A cleaning robot backs up to its station and charges through two bare contacts on its rear wall. Design that contact; the robot has two, so 6,000 a year.

The wall is plastic, 3 mm thick, with a 6.4 mm hole for each contact; its outer face and the hole's axis are the datum. The two holes are 50 mm apart. The station's contacts are spring plungers, 8 mm across, that press with 6 N. The robot may stop up to 4 mm off line, and the plunger's whole face should still land on metal. Outside, the contact may stand up to 3 mm from the wall.

It carries 10 A for about two hours at a time, several times a day. Inside the wall a lead is connected to it. The floor is wet and the air carries detergent.

Brass conducts well and turns cleanly from bar. Nickel plating keeps the face from tarnishing in damp air.

The head is 18 mm across. An 8 mm plunger that lands 4 mm off line reaches 8 mm from the axis, inside the head's 9 mm. The two heads still have 32 mm between them. The face is flat and 2 mm high, so the plunger can slide as the robot settles.

Behind the head is an M6 stud, 17 mm long. The wall takes 3 mm, a large washer 1.6 mm and a nut 5.2 mm, which leaves 7.2 mm for the lead. Its ring terminal, 1 mm thick, is clamped between this nut and a second one of 5.2 mm, together 6.2 mm, so the stud's end stands 1 mm out of the second nut. A 14 mm stud would be 2 mm too short for them. The terminal can't share the first nut, because the plastic wall creeps under the clamping, and a slack joint gets hot at 10 A.

The first 2 mm under the head are turned down to 4.6 mm, so that the thread can run out and the head seats flat on the wall. That neck is the smallest section: 10 A through 16.6 mm² is 0.6 A/mm², which hardly warms it.

The model, in CadQuery:

```python
"""Charging pad."""

import cadquery as cq

PAD_PROFILE = [(9, 2), (9, 0), (2.3, 0), (2.3, -2), (3, -2), (3, -16.3), (2.3, -17)]  # M6 stud for two nuts, with the lead's terminal between them

stud = (
    cq.Workplane("XZ")
    .polyline([(0, PAD_PROFILE[0][1]), *PAD_PROFILE, (0, PAD_PROFILE[-1][1])])
    .close()
    .revolve(360, (0, 0, 0), (0, 1, 0))
)

result = stud
```
